Upright inside the latch edge of a cabinet's cooling door. It joins the skin to the coil and lets no air pass between them.

Datum: x from the centreline, y from the frame's sealing face towards the servers, z from mid-height.
- Welded between caps at z = ±901, to the skin's inner face at x = 297.5, and to the deck under the coil, its top at z = −487.
- Land for a 12 mm seal: x = 289, y = −7, running on to z = ±905.
- Coil: from z = −485 up, its side at x = 228.4, depth from y = 28 to 132. A 1.6 mm washer on each screw fills the gap to the wall at x = 230. Four M6 screws at y = 80, z = −477, 199, 215, 891 carry 270 N.
- Electrics panel: M5 at y = 15, z = −835, −545.
- Coil guard: laps the wall's outer side, its web at y = 151.5; 4.2 mm tapping screws at y = 138, z = −375, 785.
- Lever spindle, 10 mm, along y at x = 257, z = 0. Two screws with 8 mm heads pass at z = −30 and −85.
- 1,000 a year.

An angle answers the brief: one leg at y = −7 for the seal, the other at x = 230 as the coil's side wall. I fold it from 2 mm DC01, laser cut, then weld and powder coat it with the door.

The front leg runs 65.5 mm from the wall to the skin and stiffens the door's edge. With the skin it forms a channel, not a closed box: 17.5 mm deep inside, and open to the space before the fans. A tongue at each end carries the seal's land 4.5 mm on to the caps. Three 11 mm holes in this leg let the lever's spindle through, and let the two screws be put in from behind.

The wall reaches y = 150 beside the coil, 18 mm past it, to take the guard's screws. Below z = −502 there is no coil, so it is cut back to y = 26, enough for the electrics panel's screws. The coil's holes are 7 mm for M6, which allows for scatter between a brazed core and a welded door. The guard's holes are 3.3 mm, for tapping screws.

Left open, two places would let warm air reach the fans past the coil: the two 11 mm screw holes, 190 mm² together, and the 1.6 mm slot between coil and wall, about 2,200 mm² over the coil's height of 1,384 mm. So a snap-in plastic plug closes each hole once the screws are in. Its head is at most 3 mm high, as the latch turns 4 mm behind the leg. A bead of neutral-cure silicone, which doesn't corrode the metal, closes the slot before the guard goes on. It runs down the coil's back edge over the whole height, then forward under the coil to the deck. The deck ends at y = 44, so without that last 88 mm the slot's lower end would leave 140 mm² open. To take the coil out, the bead is cut with a knife. Round the spindle 16 mm² stays open, too little for the cooling to feel.

CAD program (CadQuery, mm):

```python
"""Latch stile."""

import cadquery as cq

HEAVY = 2
SKIN = 1.5
HEIGHT = 1942
BOTTOM = 44
MID = BOTTOM + HEIGHT / 2
RIGHT = 299
GAP = 7
CASE_H = 1802
CASE_R = 230
CASE_Y = 150
SHALLOW = 26
HANDLE_X, HANDLE_SCREWS = 257, (-30, -85)
LEDGE_X = 278
COIL_Y = 80
HEADER = (50, 92, 660)
CAP = (50, 104, 16)
COIL_GAP = 2
CORE_H = HEADER[2] + 2 * CAP[2]
CORES = [MID + CASE_H / 2 - COIL_GAP - CORE_H * k for k in (1.5, 0.5)]
COIL_FOOT = CORES[0] - CORE_H / 2
DECK = COIL_FOOT - COIL_GAP
COIL_SCREWS = [z + s * (CORE_H - CAP[2]) / 2 for z in CORES for s in (-1, 1)]
GUARD_Y, GUARD_SCREWS = 138, (640, 1800)
PANEL_SCREWS = (180, 470)
PANEL_SCREW_Y = 15


def block(x, y, z):
    return cq.Workplane(origin=(sum(x) / 2, sum(y) / 2, sum(z) / 2)).box(x[1] - x[0], y[1] - y[0], z[1] - z[0])


def holes(plane, origin, d, places, reach=3):
    return cq.Workplane(plane, origin=origin).pushPoints(places).circle(d / 2).extrude(reach, both=True)


def stile(wall, edge, tongue):
    """Stiffens an edge of the door, meets the seal, and forms a wall of the coil's casing"""
    side = (wall, 0, 0)
    return (
        cq.Workplane("XY")
        .polyline([
            (wall, -GAP - HEAVY),
            (edge, -GAP - HEAVY),
            (edge, -GAP),
            (wall + HEAVY, -GAP),
            (wall + HEAVY, CASE_Y),
            (wall, CASE_Y),
        ])
        .close()
        .extrude(CASE_H / 2, both=True)
        .edges(cq.selectors.NearestToPointSelector((wall, -GAP - HEAVY, 0)))
        .fillet(2 * HEAVY)
        .edges(cq.selectors.NearestToPointSelector((wall + HEAVY, -GAP, 0)))
        .fillet(HEAVY)
        # carries the seal's land on to the caps
        .union(block(tongue, (-GAP - HEAVY, -GAP), (-CASE_H / 2 - 4.5, CASE_H / 2 + 4.5)))
        .cut(block((wall - 5, wall + 5), (SHALLOW, CASE_Y), (-CASE_H / 2, DECK - MID - 15)))
        .cut(holes("YZ", side, 7, [(COIL_Y, z - MID) for z in COIL_SCREWS]))
        .cut(holes("YZ", side, 5.5, [(PANEL_SCREW_Y, z - MID) for z in PANEL_SCREWS]))
        .cut(holes("YZ", side, 3.3, [(GUARD_Y, z - MID) for z in GUARD_SCREWS]))
    )


# the lower two holes are plugged once the lever's screws are in
result = stile(CASE_R, RIGHT - SKIN, (LEDGE_X + 0.5, RIGHT - SKIN)).cut(
    holes("XZ", (0, -GAP, 0), 11, [(HANDLE_X, z) for z in (0, *HANDLE_SCREWS)])
)
```
